- The plate from which a rotating beam collimator hangs, about 400 kg, in any attitude as the machine turns.
- Datum: collimator axis and the plate's top face.
- Above: a chain wheel 5 mm thick, and over it a bearing ring with M8 threads 16 mm deep. Eight screws on 480 mm, first at 0°; two 10 mm m6 dowels, pressed into the ring, on the same circle at 157.5° and 337.5°.
- The wheel's chain hangs 2 mm below the top face; its inner edge is 291 mm from the axis.
- Below: four upright walls, 12 mm thick and 320 mm long, forming a box, centred 218 mm from the axis. Each has M6 threads at ±110 mm.
- The beam passes through the middle, 144 mm wide.
- A field mirror hangs into the same opening from above, to 11 mm below the top face. Its frame reaches 84 mm from the axis and stands still while the plate turns round it.
- A cable bundle passes at (178, 60).
- One per machine, 250 a year.

Everything below hangs from this disc, but the load has a short way to go. The wall screws lie 244 mm from the axis and the bearing screws 240 mm, but not side by side: each wall screw sits between two bearing screws, 77 mm from one and 112 mm from the other. Its 490 N bend a strip 60 mm wide, resting on those two, with 490 × 77 × 112 / 189 = 22,400 N mm. Over 60 × 12² / 6 = 1440 mm³ that is 16 MPa, and the strip sags about 0.1 mm, so the plate hardly bends. Aluminium 6061-T6, 12 mm thick, is enough and adds little mass to a part that is carried round.

The diameter is 574 mm. The walls' outer corners reach 275 mm from the axis, and the chain begins at 291, so a radius of 287 mm covers the first and clears the second.

The eight M6 wall screws are countersunk from above, because the chain wheel lies flat on that face. With the collimator hanging straight down, each carries about 400 × 9.81 / 8 = 490 N.

A 190 mm hole leaves 23 mm round the beam and 11 mm round the mirror's frame, and a 30 mm hole takes the cables. The disc is laser-cut; only the dowel hole at 157.5° is reamed and the dowel slot at 337.5° milled, as they set the collimator on its axis. The m6 dowels measure 10.006 to 10.015 mm, so a 10.00 mm hole would not slip on, and the round one is reamed to 10.02 mm. Over 480 mm, aluminium grows 0.06 mm more than the steel ring for every 10 °C, while two such round holes would give way by 0.014 mm at most. So the second dowel stands in a radial slot, 10.02 mm wide and 13 mm long, and only holds the plate's angle.

The part in OpenSCAD (millimetres):

```openscad
// Collimator top. The collimator axis is x = y = 0, and the plate's top face lies at z = 2019, with z upward.

$fn = 96;
fine = 360;  // facets of the large circles
eps = 0.01;

// ISO 273 medium
clear_6 = 6.6;
clear_8 = 9;
dowel_slip = 0.02;  // how much wider than its dowel a hole is that slips over it

head_ring_inner_pcd = 480;
head_ring_count = 8;
head_ring_start = 0;
head_ring_dowel = 10;

high = 2007;  // top of the jaw box
thick = 12;
jaw_wall = [212, 224];
wall_mid = (jaw_wall[0] + jaw_wall[1]) / 2;
wall_screws = concat(
    [for (x = [-110, 110], y = [-wall_mid, wall_mid]) [x, y]],
    [for (x = [-wall_mid, wall_mid], y = [-110, 110]) [x, y]]
);

// The head ring's frame faces down, with its x along -y.
function head_angle(a) = 270 - a;

// Two, each half way between two bolts.
first_dowel = head_angle(head_ring_start + 2.5 * 360 / head_ring_count);
second_dowel = first_dowel - 180;

module polar(radius, angle) {
    rotate(angle) translate([radius, 0]) children();
}

// Two round ends and their tangents, along x.
module slot(u0, u1, wide) {
    hull()
        for (u = [u0, u1])
            translate([u, 0]) circle(d = wide);
}

// The second dowel only clocks the plate, in a radial slot, as aluminium grows more than the steel ring.
module dowel_slot(angle) {
    rotate(angle)
        slot(head_ring_inner_pcd / 2 - 1.5, head_ring_inner_pcd / 2 + 1.5, head_ring_dowel + dowel_slip);
}

// Countersink for an ISO 10642 screw, whose head lies flush with the face at z = 0.
module countersink(size) {
    r = 1.12 * size;
    depth = r - size / 2;
    translate([0, 0, -depth])
        cylinder(h = depth + eps, r1 = size / 2, r2 = r + eps);
}

module plate_profile() {
    difference() {
        circle(d = 574, $fn = fine);
        dowel_slot(second_dowel);
        for (k = [0 : head_ring_count - 1])
            polar(head_ring_inner_pcd / 2, head_angle(head_ring_start + 360 * k / head_ring_count))
                circle(d = clear_8);
        translate([178, 60]) circle(d = 30);
        circle(d = 190, $fn = fine);
        polar(head_ring_inner_pcd / 2, first_dowel)
            circle(d = head_ring_dowel + dowel_slip);
        for (s = wall_screws)
            translate(s) circle(d = clear_6);
    }
}

module top() {
    difference() {
        translate([0, 0, high])
            linear_extrude(height = thick) plate_profile();
        for (s = wall_screws)
            translate([s[0], s[1], high + thick]) countersink(6);
    }
}

top();
```
